The mirrors and filters of a laser scanner sit in an open-topped housing, 170 mm wide and 120 mm deep, and this part closes it against dust and stray light. Measured from the housing's front left corner, the open galleries reach from 10 to 160 mm across and from 20 to 85 mm back, and M3 threads in the flat top lie 7 and 163 mm across, 7 and 90 mm back. A shelf covers the housing from 95.5 mm back and carries a circuit board that starts at 97 mm. The leads of four lasers, 190 mm long, run to this board from the housing's front, over the cover. The mirrors are aligned from above with that board connected and running, so the cover has to come off without disturbing it. It bears no load beyond handling, and 250 are needed each year.

Alignment decides the outline. The cover must lift straight up while the circuit board stays where it is, so it ends 95 mm back. That is 0.5 mm short of the shelf and 2 mm short of the board.

Within that line it still overlaps the galleries by 10 mm at the sides and rear and by 20 mm at the front. These wide flat lands let a plain sheet close the housing without folded lips or a separate seal.

It is therefore a flat piece of 2 mm 5052 aluminium, 170 x 95 mm, laser-cut with no bends. Black anodising keeps the inner face from throwing most of the scattered visible laser light back among the mirrors. One of the lasers works at 784 nm, where common black dyes reflect far more; that light is left to the filters before the detectors.

Four 3.4 mm holes near the corners match the housing's threads. They lie outside the galleries, so no screw ends in the light path. With four screws out and the cover off, every mirror can be reached. But the lasers' leads cross over the cover, so it has to be drawn out from under them while they stay plugged in. At 190 mm they are too short for that, so the wiring's designer is asked to make them 300 mm long. Until that is done, the cover misses the need to come off without disturbing the running board. The model still has the short leads, and no strap. A self-adhesive hook-and-loop strap on top of the cover holds their slack, and is opened before the cover is lifted. Raised 50 mm to clear the machine's side panel, the cover takes up about 71 mm of each lead in front, 95 mm across and 40 mm down to the board's edge, 206 mm in all. Leads of 190 mm would end 16 mm short of that edge; at 300 mm, the other 94 mm reach the plug and leave some play. The cover is then drawn out to the left under the leads, and goes back the same way. Meanwhile the leads rest on the housing's lands and on the wall between its galleries, and are pushed aside from the mirror in hand. With the longer leads the board runs on throughout, but keep the lasers switched off while the cover is moved, and wear goggles for all four wavelengths when they are lit without it. Until the leads are changed, switch the power off, unplug the four at the board, lift the cover away and plug each into its own socket again before aligning. Switch off and unplug them once more to put the cover back.

CAD program (build123d, mm):

```python
"""Optics cover, drawn where it stands: the housing's front left corner lies at x = -312, y = -35, and its top at z = 45."""

from dataclasses import dataclass
from build123d import *

UP = (0, 0, 1)
DOWN = (0, 0, -1)
BELOW = (Align.CENTER, Align.CENTER, Align.MAX)
CUT = Mode.SUBTRACT
PITCH = {2: 0.4, 3: 0.5, 4: 0.7, 5: 0.8, 8: 1.25, 12: 1}  # metric coarse threads, and M12 x 1
CLEAR = {2: 2.4, 3: 3.4, 4: 4.5, 5: 5.5, 8: 9}  # their clearance holes


def grid(xs, ys, z=0):
    return [(x, y, z) for x in xs for y in ys]


def about(middle, half):
    return middle - half, middle + half


def facing(points, way=UP, lift=0):
    return [Plane(p, z_dir=way).offset(lift).location for p in points]


def panel(xs, ys, radius=0, mode=Mode.ADD):
    """A rectangle between the given edges."""
    size = max(xs) - min(xs), max(ys) - min(ys)
    with Locations((sum(xs) / 2, sum(ys) / 2)):
        RectangleRounded(*size, radius, mode=mode) if radius else Rectangle(*size, mode=mode)


@dataclass
class Holes:
    """Like holes: their mouths, diameter and depth, and the way that their face looks."""

    mouths: list
    d: float
    depth: float
    up: tuple = UP
    kind: str = "drill"  # drill, ream, tap, blind ream or blind tap
    sink: float = 0  # countersink's diameter
    bore: tuple = ()  # counterbore's diameter and depth

    def places(self, lift=0):
        """Where screws seat, over a piece of the given thickness."""
        return facing(self.mouths, self.up, lift - (self.bore[1] if self.bore else 0))

    def backs(self):
        """Where screws seat that come from the far side."""
        return facing(self.mouths, -Vector(self.up), self.depth)

    def cut(self):
        with Locations(*facing(self.mouths, self.up)):
            Cylinder(self.d / 2, self.depth, align=BELOW, mode=CUT)
            if self.kind == "blind tap":
                Cylinder((self.d - PITCH[self.d]) / 2, self.depth + 2 * PITCH[self.d], align=BELOW, mode=CUT)
            if self.sink:
                Cone(self.d / 2, self.sink / 2, (self.sink - self.d) / 2, align=BELOW, mode=CUT)
            if self.bore:
                Cylinder(self.bore[0] / 2, self.bore[1], align=BELOW, mode=CUT)


EDGE = 3
OPTICS_X = -227
OPTICS_L = 170
OPTICS_Y = (-35, 85)
OPTICS_H = 45
COVER_T = 2  # an adhesive strap on top holds the slack of the lasers' leads
COVER_BACK = 60  # the galleries open from above while the board stays on its shelf behind them
COVER_SCREWS, SHELF_SCREWS = [grid(about(OPTICS_X, 78), ys, OPTICS_H) for ys in ((-28, 55), (66, 80))]

with BuildPart() as cover:
    with BuildSketch(Plane.XY.offset(OPTICS_H)):
        panel(about(OPTICS_X, OPTICS_L / 2), (OPTICS_Y[0], COVER_BACK), EDGE)
    extrude(amount=COVER_T)
    Holes(COVER_SCREWS, CLEAR[3], COVER_T, DOWN).cut()

result = cover.part
```
